To hold a drone's arm open, this pin drops into a catch and is pulled up by hand to release it. It runs in a block with, upward from the block's underside, a 7.00 mm bore 10.8 mm deep, a 6.8 mm spring chamber up to 14.3 mm and a 4.00 mm hole out through the top at 15.5 mm. A coil spring of 6.3 mm outside and 5.2 mm inside diameter pushes it down, and a knob with an M3 thread goes on top. The catch passes as little as 0.3 mm under the block; the wall of its hole leans 8° from upright, to draw the joint tight. A hand on the arm's end, 100 N at 301 mm, puts 770 N sideways on the pin, about 2.7 mm below the block. It must clear the catch when pulled and keep 1 mm of travel for wear. Mud and rain reach it. 1,200 a year.

The sideways 770 N acts 2.7 mm below the guide. On the 6.96 mm head that bends the pin to about 60 MPa and shears it to 20 MPa, so the full guide diameter is carried right down to the block's underside. Below it a taper of 8° runs 4.5 mm to the tip and lies along the catch's wall. Friction of about 0.07 at both taper and guide is needed to keep the load from pushing the pin up; with grease on them, that is to be tested.

The spring sits on the head's upper shoulder, round a 4.8 mm neck. That neck ends 4.5 mm below the chamber's roof and stops the lift there, with the tip level with the block's underside and so clear of the catch. A 3.96 mm stem leads out to the M3 stud, whose shoulder leaves the knob 1 mm above the block as the reserve for wear.

All this is round, so it is turned from 420 stainless steel, hardened against wear, and ground on taper, head and stem.

The part in OpenSCAD (millimetres):

```openscad
// Lock pin, upright on the z axis. The block's underside lies at z = 17.5 (LEDGE_Z), not at 0.

$fn = 96;

LEDGE_Z = 17.5;
LOCK_GUIDE = 7;
STEM_HOLE = 4;
LOCK_PLAY = 0.04;
LOCK_TAPER = 8;
LOCK_TIP = 13;
LOCK_TOP = 22.8;
LOCK_LIFT = 4.5;
LOCK_RESERVE = 1;
LOCK_BOSS_TOP = 33;
LOCK_STOP_D = 4.8;
STUD_D = 3;
STUD_L = 5.5;
SPRING_TOP = 31.8;
KNOB_Z = LOCK_BOSS_TOP + LOCK_RESERVE;
STUD_RELIEF = [2.3, 1.1];
LOCK_R = (LOCK_GUIDE - LOCK_PLAY) / 2;
STEM_R = (STEM_HOLE - LOCK_PLAY) / 2;

// The lock pin's radius at that height of its taper.
function taper_r(z) = LOCK_R - (LEDGE_Z - z) * tan(LOCK_TAPER);

STUD_FOOT = KNOB_Z + STUD_RELIEF[1];
STUD_TOP = KNOB_Z + STUD_L;
LOCK_STOP_Z = SPRING_TOP - LOCK_LIFT;
LOCK_PIN = [
    [0, LOCK_TIP],
    [taper_r(LOCK_TIP + 0.5) - 0.5, LOCK_TIP],
    [taper_r(LOCK_TIP + 0.5), LOCK_TIP + 0.5],
    [LOCK_R, LEDGE_Z],
    [LOCK_R, LOCK_TOP],
    [LOCK_STOP_D / 2, LOCK_TOP],
    [LOCK_STOP_D / 2, LOCK_STOP_Z],
    [STEM_R, LOCK_STOP_Z],
    [STEM_R, KNOB_Z],
    [STUD_RELIEF[0] / 2, KNOB_Z],
    [STUD_RELIEF[0] / 2, STUD_FOOT],
    [STUD_D / 2, STUD_FOOT],
    [STUD_D / 2, STUD_TOP - 0.3],
    [STUD_D / 2 - 0.3, STUD_TOP],
    [0, STUD_TOP]
];

rotate_extrude()
    polygon(LOCK_PIN);
```
